Drives and cables lie in a long tray that is open on its outer side. This part closes it and is the machine's visible flank.
- The open face is 2220 mm long, 430 mm high at the front and 507.5 mm at the rear; the bottom is level and the top slopes.
- Eight M5 threads sit in its rim, at 60, 760, 1460 and 2160 mm from the front: four 19 mm above the bottom edge, four 19 mm below the top edge.
- Flour and a wet cloth must not get in at the edges from above.
- One fitter lifts it off for service, so at most 20 kg.
- 30 are needed a year.

Weight settles the sheet. With its rim the cover has about 1.27 m² of surface, so 1.5 mm stainless weighs 1.27 x 0.0015 x 7900 = 15 kg. At 3 mm it would weigh 30 kg, too much for one fitter.

A flat sheet would leave its joint open to flour and would flap over 2.2 m. The cover is therefore folded into a shallow pan whose 40 mm rim laps over the tray all round, with 0.5 mm of clearance. The rim also stiffens the long edges. The corners are welded shut.

It is laser cut from filmed sheet, which protects the brushed face through the folding. The holes are 7 mm for M5 screws, so a folded length that is off by up to 1 mm still fits.

The model, in FreeCAD:

```python
"""Right cover.

x runs from the tray's front to its rear, and y up from the ground, so the tray's bottom edge is y = 360.
The outer face is z = 0, and the rim points toward -z.
"""

from math import radians, sqrt, tan

import FreeCAD as App
import Part
from FreeCAD import Vector

HOUSING_L = 2220
BOTTOM_Z, TOP_Z = 360, 790  # at the front
RISE = 2  # degrees by which the tray's top edge climbs toward the rear
COVER_T, COVER_R, COVER_LAP, COVER_GAP = 1.5, 2.5, 40, 0.5
COVER_SCREW_Y, COVER_SCREW_EDGE = (60, 760, 1460, 2160), 19
CORNER_GAP = 0.5  # between the flanges of a folded box; the weld that shuts it is not drawn
Z = Vector(0, 0, 1)


def top_z(y):
    return TOP_Z + y * tan(radians(RISE))


COVER_SCREWS = [(y, z) for y in COVER_SCREW_Y for z in (BOTTOM_Z + COVER_SCREW_EDGE, top_z(y) - COVER_SCREW_EDGE)]


def pierce(shape, points, d, depth):
    """Round holes through a wall that lies within depth of the XY plane."""
    return shape.cut([Part.makeCylinder(d / 2, 2 * depth, Vector(x, y, -depth)) for x, y in points])


def fold(start, end, out, up, t, r, height, wing):
    """A square flange on the sheet edge from start to end, which lie on the outer face.

    out leads away from the sheet, and the flange rises along up to height. Its wings close the corners of a box.
    """
    along = (end - start).normalize()
    centre = start + up * (r + t)
    diagonal = (out - up) * (1 / sqrt(2))
    outer = [start, centre + diagonal * (r + t), centre + out * (r + t)]
    inner = [centre + out * r, centre + diagonal * r, start + up * t]
    bend = Part.Wire([
        Part.Arc(*outer).toShape(),
        Part.LineSegment(outer[2], inner[0]).toShape(),
        Part.Arc(*inner).toShape(),
        Part.LineSegment(inner[2], outer[0]).toShape(),
    ])
    a = centre + out * r - along * wing[0]
    b = a + along * ((end - start).Length + sum(wing))
    wall = Part.makePolygon([a, b, b + out * t, a + out * t, a])
    return [Part.Face(bend).extrude(end - start), Part.Face(wall).extrude(up * (height - r - t))]


def inset(corners, by):
    """The corners of an anticlockwise outline, moved inward."""
    normals = [Z.cross((b - a).normalize()) for a, b in zip(corners, corners[1:] + corners[:1])]
    return [p + (m + n) * (by / (1 + m.dot(n))) for p, m, n in zip(corners, normals[-1:] + normals[:-1], normals)]


def pan(corners, t, r, depth):
    """A tray folded toward +z. Its long flanges lap the short ones."""
    base = inset(corners, r + t)
    floor = Part.Face(Part.makePolygon(base + base[:1])).extrude(Z * t)
    flanges = []
    for k in range(4):
        start, end = base[k], base[(k + 1) % 4]
        along = (end - start).normalize()
        out = along.cross(Z)
        wing = [(start - corners[k]).dot(along), (corners[(k + 1) % 4] - end).dot(along)]
        flanges += fold(start, end, out, Z, t, r, depth, [w - k % 2 * (t + CORNER_GAP) for w in wing])
    return floor.multiFuse(flanges).removeSplitter()


def housing_outline():
    return [
        Vector(0, BOTTOM_Z, 0),
        Vector(HOUSING_L, BOTTOM_Z, 0),
        Vector(HOUSING_L, top_z(HOUSING_L), 0),
        Vector(0, TOP_Z, 0),
    ]


tray = pan(inset(housing_outline(), -COVER_GAP - COVER_T), COVER_T, COVER_R, COVER_LAP)
tray = pierce(tray, COVER_SCREWS, 7, COVER_T + 1)

result = tray.mirror(Vector(0, 0, 0), Z)
Part.show(result)
```
